- Encloses the beam between a laser's mirror stand and a rubber dust bellows.
- Datum: the stand's face on the beam's axis; distances run away from the stand.
- Stand: a 16 mm bore, and three M3 threads 8 deep on a 28 circle, at 30, 150 and 270 degrees.
- Bellows: for 16 mm spigots, with a straight cuff from 111 to 121.
- Beam: up to 7 across on the axis; it must pass clear.
- A lamp is drawn out 22 above the axis. Its end, 5 across, comes within 11 of the stand.
- No load beyond the bellows' light push.
- Clean, dry and closed housing; stray light.
- Quantity: 240 a year, two in each machine.

The bellows' cuff starts 111 from the stand, so the tube runs to 120 and gives it 8 mm to grip on a 16 mm outside, and a last millimetre that tapers to lead it on. The 11 mm bore leaves 2 mm round the beam and a wall of 2.5, stiff enough to turn at this length.

A short spigot, 15.96 across, centres the tube in the stand's bore, so the three screws only have to hold it. They pass through a flange 36 across and 4 thick, in 3.4 holes. The flange's top is 18 above the axis, and the lamp's end passes at 19.5 or higher.

Tube and flange are one piece of 6061, turned in three chuckings with the screw holes drilled in a jig. A glued or pressed flange would save bar, but adds a joint that has to be square. The aluminium stays bare.

The part in CadQuery (millimetres):

```python
"""Beam tube, stood on end: z runs from the stand's face along the beam, and +y is up in the machine."""

import math
import cadquery as cq

CLEARANCE = {3: 3.4, 4: 4.5, 5: 5.5, 6: 6.6, 8: 9}  # ISO 273
BEAM_TUBE_D, BEAM_TUBE_L = 16, 120
BEAM_TUBE_SCREWS = [(14 * math.cos(math.radians(a)), 14 * math.sin(math.radians(a))) for a in (30, 150, 270)]


def turned(*profile):
    """A body of revolution about z through (diameter, z) points."""
    return (
        cq.Workplane("XZ")
        .polyline([(d / 2, z) for d, z in profile])
        .close()
        .revolve(360, (0, 0), (0, 1))
    )


d = BEAM_TUBE_D
tube = turned((11, -3), (d - 1, -3), (d - 0.04, -2.5), (d - 0.04, 0), (36, 0), (36, 4), (d, 4), (d, BEAM_TUBE_L - 1), (d - 1, BEAM_TUBE_L), (11, BEAM_TUBE_L))
screw_holes = cq.Workplane("XY").pushPoints(BEAM_TUBE_SCREWS).circle(CLEARANCE[3] / 2).extrude(4)

result = tube.cut(screw_holes)
```
